- Where it sits: across the open front of a moth's body frame, between two plates 156 mm apart. Behind it two wing levers swing.
- What it does: keeps hands out of the levers and stops a lever if its push rod fails.
- Datum: the centre of the opening.
- Rubber buffers with M6 studs, 6 mm long, stand 29 mm above and below the datum.
- Threaded lugs behind it take M6 screws 10 mm to each side, 66 mm above and below.
- Four M10 cap screws, with heads of 16 mm, sit about 200 mm further back at 30 mm to each side and 50 mm above and below. They must go in from the front with this part in place.
- A cover lies flat against its front and hooks into it.
- Worst load: 3.6 kN on one buffer, if a rod has failed in a 25 m/s gust.
- Quantity: 20 a year, for outdoor use.

A full plate guards better than a strap, so this is 140 × 154 mm of S355, with 1 mm to spare above and below. Laser cutting suits its windows.

Four windows, 22 mm square, lie in line with the M10 screws. A 16 mm head and a straight driver pass through them, and the cover's hooks catch on their edges. A finger passes too, and the levers swing to within 20 mm of the bar's back, so the bar keeps hands safe only with the cover on. The drive must be isolated before the cover comes off.

The buffer load sets the thickness. With 3.6 kN at 29 mm from the middle and screws at 66 mm, the bending moment beside the windows is 70 N m. The buffers and screws all sit on the middle strip, so the 38 mm between the windows must take it, and at 6 mm thick that gives 307 MPa. S235 yields at 235 and would stay bent, so the bar is cut from S355, which has 16% in hand. The buffers' studs get 6 mm of thread to match.

The M6 screws are countersunk from the front, so the cover can lie flat.

The model, in FreeCAD:

```python
"""Front bar. It guards the linkage and carries the front buffers. A straight driver reaches the M10 screws through its four windows. It is drawn from behind: its front lies on z = 0."""

import FreeCAD as App
import Part
from FreeCAD import Vector

SIDES = (1, -1)  # right, left
CLEAR = {3: 3.4, 4: 4.5, 5: 5.5, 6: 6.6, 8: 9, 10: 11}
FLANGE_SCREW = (30, 50)
BALL_W = 16
LEVER_T = 10
BOSS_H = 16
LEVER_RISE = BALL_W / 2 + BOSS_H + LEVER_T / 2
BAR_W, BAR_H, BAR_T, BAR_SCREW, BAR_SINK_D, BAR_WINDOW = 140, 154, 6, (10, 66), 13.6, 22
BAR_SCREWS = [(side * BAR_SCREW[0], way * BAR_SCREW[1]) for way in (1, -1) for side in SIDES]
FLANGE_SCREWS = [(side * FLANGE_SCREW[0], way * FLANGE_SCREW[1]) for side in SIDES for way in (1, -1)]
BUFFER_HOLES = [(0, LEVER_RISE), (0, -LEVER_RISE)]


def rounded_block(width, height, radius, x=0, y=0):
    block = Part.makeBox(width, height, BAR_T, Vector(x - width / 2, y - height / 2, 0))
    return block.makeFillet(radius, [e for e in block.Edges if e.BoundBox.ZLength > BAR_T / 2])


windows = [rounded_block(BAR_WINDOW, BAR_WINDOW, 3, x, y) for x, y in FLANGE_SCREWS]
buffer_holes = [Part.makeCylinder(6 / 2, BAR_T, Vector(x, y, 0)) for x, y in BUFFER_HOLES]  # M6

bar = rounded_block(BAR_W, BAR_H, 3)  # S355; S235 would stay bent under the buffer's load
for cutter in windows + buffer_holes:
    bar = bar.cut(cutter)

sink_depth = (BAR_SINK_D - CLEAR[6]) / 2  # 90 degree countersink
for x, y in BAR_SCREWS:
    bar = bar.cut(Part.makeCylinder(CLEAR[6] / 2, BAR_T, Vector(x, y, 0)))
    bar = bar.cut(Part.makeCone(BAR_SINK_D / 2, CLEAR[6] / 2, sink_depth, Vector(x, y, 0)))

result = bar
Part.show(result)
```
